Inside the pleated wire-cloth strainer of a gearbox oil filter we need a support that keeps the cloth from being pushed in. The strainer is 150 mm outside and its pleat roots lie on a 113 mm circle.

The support stands between two caps whose channel floors are 127 mm apart. From each floor a 105.5 mm hub reaches 8 mm into the support and has to centre it. Epoxy stands 6 mm deep in the channels, round the outside of the support, and must not run through to the inside.

When the bypass works, 200 l/min of ISO VG 320 oil comes in through the cloth and must cross the support freely. For the worst case, assume the cloth is blocked: 15 bar from outside, and the same pressure on the whole 150 mm end, which is 27 kN of thrust along the axis. Oil temperature is -20 to +90 °C. We'll need 1,500 a year.

Between the hubs and the pleat roots there are 3.75 mm of radial room. A 2.5 mm wall at 112 mm outside diameter uses it well: 0.5 mm is left under the cloth and 0.75 mm over the hubs, for ovality and the root of the weld.

I make it from S355 sheet, perforated flat, rolled, butt-welded and tinned against rust. It needs no special dies.

There are eight staggered rows of 21 holes, each 8 mm. Together they open about 8,400 mm², so 200 l/min crosses at 0.4 m/s. The first holes start 14 mm from the ends, clear of both the epoxy and the hubs. A plain strip is left along the weld, with at least 7 mm from hole to seam.

Hoop stress at 15 bar is 1.5 × 112 / (2 × 2.5) = 34 MPa, or 49 MPa along a line of holes. Across a row, the thrust gives 27,000 / 440 = 61 MPa. Both are far below the steel's 355 MPa yield. Nor will it buckle at 15 bar: even a long tube with this wall and these holes, 1% oval, collapses only at about 22 bar, and this one is short and held round at both ends.

The model, in build123d:

```python
"""Mesh tube."""

from build123d import *

LENGTH = 990
TOP_H = 11
JOINT_Z = 852  # underside of the lower cap, above the foot of the 990 mm filter element
LIP_H = 5
FLOOR = 3
CHANNEL_H = 8
TUBE_D, TUBE_WALL, WELD_GAP = 112, 2.5, 0.2  # a long tube like this collapses at about 22 bar when 1% oval; this short one holds more
HOLE_D, HOLES_ROUND, ROW_PITCH, TUBE_MARGIN = 8, 22, 13, 18  # a quarter open
TOP_Z = LENGTH - LIP_H - TOP_H
MESH_Z = JOINT_Z + FLOOR
MESH_TUBE_H = TOP_Z + CHANNEL_H - MESH_Z


def perforation(height):
    """(degrees from the weld, z) of each hole: staggered rows, plain along the weld and at the ends."""
    rows = (height - 2 * TUBE_MARGIN) // ROW_PITCH + 1
    first = (height - (rows - 1) * ROW_PITCH) / 2
    return [((k + 0.75 + row % 2 / 2) * 360 / HOLES_ROUND, first + row * ROW_PITCH)
            for row in range(rows) for k in range(HOLES_ROUND - 1)]


height = MESH_TUBE_H

with BuildPart() as tube:
    with BuildSketch():
        Circle(TUBE_D / 2)
        Circle(TUBE_D / 2 - TUBE_WALL, mode=Mode.SUBTRACT)
        Rectangle(TUBE_D, WELD_GAP, align=(Align.MIN, Align.CENTER), mode=Mode.SUBTRACT)
    extrude(amount=height)
    with Locations(*[Rot(Z=a) * Pos((TUBE_D - TUBE_WALL) / 2, 0, z) * Rot(Y=90) for a, z in perforation(height)]):
        Cylinder(HOLE_D / 2, 2 * TUBE_WALL, mode=Mode.SUBTRACT)

result = tube.part
```
